Ceiling of a delivery robot's compartment, and the base for everything in its head. Datum: robot's axis; y rearward.

- Rests on four uprights, M5 at (±190, ±11), (±69, 163), (±91, 163), and two door rails, M4 at (±162.5, -91) and (±162.5, -61). The uprights' outer corners lie at radius 196.
- The head's cover has an inner radius of 197.4 and takes M4 screws from below at (±179, -58) and (±166, 80).
- The door rises past the front at y = -107.
- A 14 × 270 safety edge sticks underneath along the front, its plug standing up at (62, -94).
- On top, with M3 screws: lamp (±76, -16), shining down; microphones (±41, -68); speakers (±137, -6) and (±137, 70).
- With M4 screws: tablet stand (±35, 10) and (±35, 118); camera (-10, 187) and (26, 187).
- Two cable bundles rise at (±173, 42), with plugs on.
- Staff press on the screen with 50 N.
- It sits 0.88 m up on a robot that must not tip; keep it light.
- 3,000 a year.

All the neighbours meet one level plane, so this is a flat plate, laser-cut and powder coated light grey, as its underside is the ceiling that guests see.

Weight high up favours aluminium. At 3 mm the plate weighs about 0.8 kg, against 2.3 in steel. Taking the 50 N at the middle of a strip 250 wide between the side uprights, the stress is 50 × 380 / 4 / (250 × 3² / 6) = 13 MPa. The 3 mm also gives the eight M3 threads one diameter of depth, so the light units need no nuts.

The radius is boxed in: 196 covers the uprights' corners and 197.4 is the cover's inside, so it is 196.5. The front is cut straight at y = -102, which leaves the door 5.

The lamp shines through a slot of 130 × 14. A 12 × 8 opening passes the safety edge's plug, and two 20 mm holes take grommets for the cables.

The model, in FreeCAD:

```python
"""Top shelf. The compartment's ceiling; it carries all that lies under the head's cover."""

import math

import FreeCAD as App
import Part
from FreeCAD import Vector

SIDES = (-1, 1)
CLEAR = {3: 3.4, 4: 4.5, 5: 5.5, 6: 6.6}


def pattern(dx, dy, centre=(0, 0)):
    """Two or four points, dx and dy to each side of a centre."""
    return [(centre[0] + x, centre[1] + y) for y in sorted({-dy, dy}) for x in sorted({-dx, dx})]


MIC_Y = -68
PLATE = 3
ROOF_FRONT = -102
UPRIGHT_T = 10
UPRIGHT_X1 = 195
UPRIGHT_ENDS = pattern(11, 0)
UPRIGHT_X0, REAR_UPRIGHT_X, REAR_UPRIGHT_Y0 = UPRIGHT_X1 - UPRIGHT_T, 80, 158
SIDE_UPRIGHTS = pattern(UPRIGHT_X0 + UPRIGHT_T / 2, 0)
REAR_UPRIGHTS = pattern(REAR_UPRIGHT_X, 0, (0, REAR_UPRIGHT_Y0 + UPRIGHT_T / 2))
UPRIGHT_SCREWS = [(x, y + end) for x, y in SIDE_UPRIGHTS for end, _ in UPRIGHT_ENDS] + [(x + end, y) for x, y in REAR_UPRIGHTS for end, _ in UPRIGHT_ENDS]
ROOF_GROMMETS = pattern(173, 0, (0, 42))
SMALL_GROMMET_HOLE = 20
CROWN_FRONT, CROWN_REAR = pattern(179, 0, (0, -58)), pattern(166, 0, (0, 80))  # for the head's cover: outside the compartment's walls, where a driver reaches from below
SPEAKER_AT, SPEAKER_SIZE = pattern(137, 0, (0, 32)), (64, 42, 38)
LAMP_AT, LAMP_SIZE = (0, -16), (140, 22, 8)
MIC_SIZE = (70, 68, 13)
STAND_Y0 = 24
STAND_Y1 = 104
STAND_SCREWS = [(x, y) for y in (STAND_Y0 - 14, STAND_Y1 + 14) for x in (-35, 35)]
CAMERA_FOOT_HOLES = pattern(18, 0, (0, 11))
CAMERA_X = 8  # this centres the stereo pair
CAMERA_BRACKET = (CAMERA_X, 176)  # the rear camera's, which hangs under this plate
CAMERA_FEET = [(CAMERA_BRACKET[0] + x, CAMERA_BRACKET[1] + y) for x, y in CAMERA_FOOT_HOLES]
EDGE_SIZE = (270, 14, 12)
EDGE_SOCKET = (62, 1)
EDGE_Y = ROOF_FRONT + EDGE_SIZE[1] / 2
TRACK_X0 = 156
TRACK_T = 13
TRACK_Y = -76
TRACK_X, TRACK_ENDS = TRACK_X0 + TRACK_T / 2, pattern(0, 15)
TRACK_SCREWS = [(s * TRACK_X, TRACK_Y + y) for s in SIDES for _, y in TRACK_ENDS]


def holes(points, d):
    """Cutters for round holes through the plate."""
    return [Part.makeCylinder(d / 2, PLATE + 2, Vector(x, y, -1)) for x, y in points]


def ears(centre, size, along_y=False):
    """The two fixing holes of a bought case, beyond its ends."""
    return pattern(0, size[0] / 2 + 6, centre) if along_y else pattern(size[0] / 2 + 6, 0, centre)


HEAD_SCREWS = ears(LAMP_AT, LAMP_SIZE) + ears((0, MIC_Y), MIC_SIZE) + [p for centre in SPEAKER_AT for p in ears(centre, SPEAKER_SIZE, True)]
ROOF_THREADS = {3: HEAD_SCREWS}


def threads(table):
    return [cutter for d, points in table.items() for cutter in holes(points, d)]


def outline(radius, front, corner):
    """A disc with a straight front edge and rounded front corners."""
    cy = front + corner
    cx = math.sqrt((radius - corner) ** 2 - cy ** 2)
    end = math.atan2(cy, cx)
    middle = (end - math.pi / 2) / 2

    def on_corner(side, angle):
        return Vector(side * (cx + corner * math.cos(angle)), cy + corner * math.sin(angle), 0)

    front_left, front_right = Vector(-cx, front, 0), Vector(cx, front, 0)
    left, right = on_corner(-1, end), on_corner(1, end)
    return Part.Wire([
        Part.LineSegment(front_left, front_right).toShape(),
        Part.Arc(front_right, on_corner(1, middle), right).toShape(),
        Part.Arc(right, Vector(0, radius, 0), left).toShape(),
        Part.Arc(left, on_corner(-1, middle), front_left).toShape(),
    ])


def slot(centre, length, width):
    """Cutter for a slot along x, length over its round ends."""
    x, y = centre
    r = width / 2
    dx = length / 2 - r
    a, b = Vector(x - dx, y - r, -1), Vector(x + dx, y - r, -1)
    c, d = Vector(x + dx, y + r, -1), Vector(x - dx, y + r, -1)
    wire = Part.Wire([
        Part.LineSegment(a, b).toShape(),
        Part.Arc(b, Vector(x + dx + r, y, -1), c).toShape(),
        Part.LineSegment(c, d).toShape(),
        Part.Arc(d, Vector(x - dx - r, y, -1), a).toShape(),
    ])
    return Part.Face(wire).extrude(Vector(0, 0, PLATE + 2))


def rounded_window(centre, length, width, r):
    """Cutter for a rectangular window with round corners."""
    box = Part.makeBox(length, width, PLATE + 2, Vector(centre[0] - length / 2, centre[1] - width / 2, -1))
    return box.makeFillet(r, [e for e in box.Edges if e.BoundBox.ZLength > PLATE])


shelf = Part.Face(outline(196.5, ROOF_FRONT, 4)).extrude(Vector(0, 0, PLATE))

cutters = holes(UPRIGHT_SCREWS, CLEAR[5])
cutters += holes(TRACK_SCREWS + STAND_SCREWS + CAMERA_FEET, CLEAR[4])
cutters += holes(CROWN_FRONT + CROWN_REAR, 5.5)
cutters += holes(ROOF_GROMMETS, SMALL_GROMMET_HOLE)
cutters += threads(ROOF_THREADS)
cutters.append(slot(LAMP_AT, LAMP_SIZE[0] - 10, 14))
cutters.append(rounded_window((EDGE_SOCKET[0], EDGE_Y + EDGE_SOCKET[1]), 12, 8, 1.5))

result = shelf.cut(cutters)
Part.show(result)
```
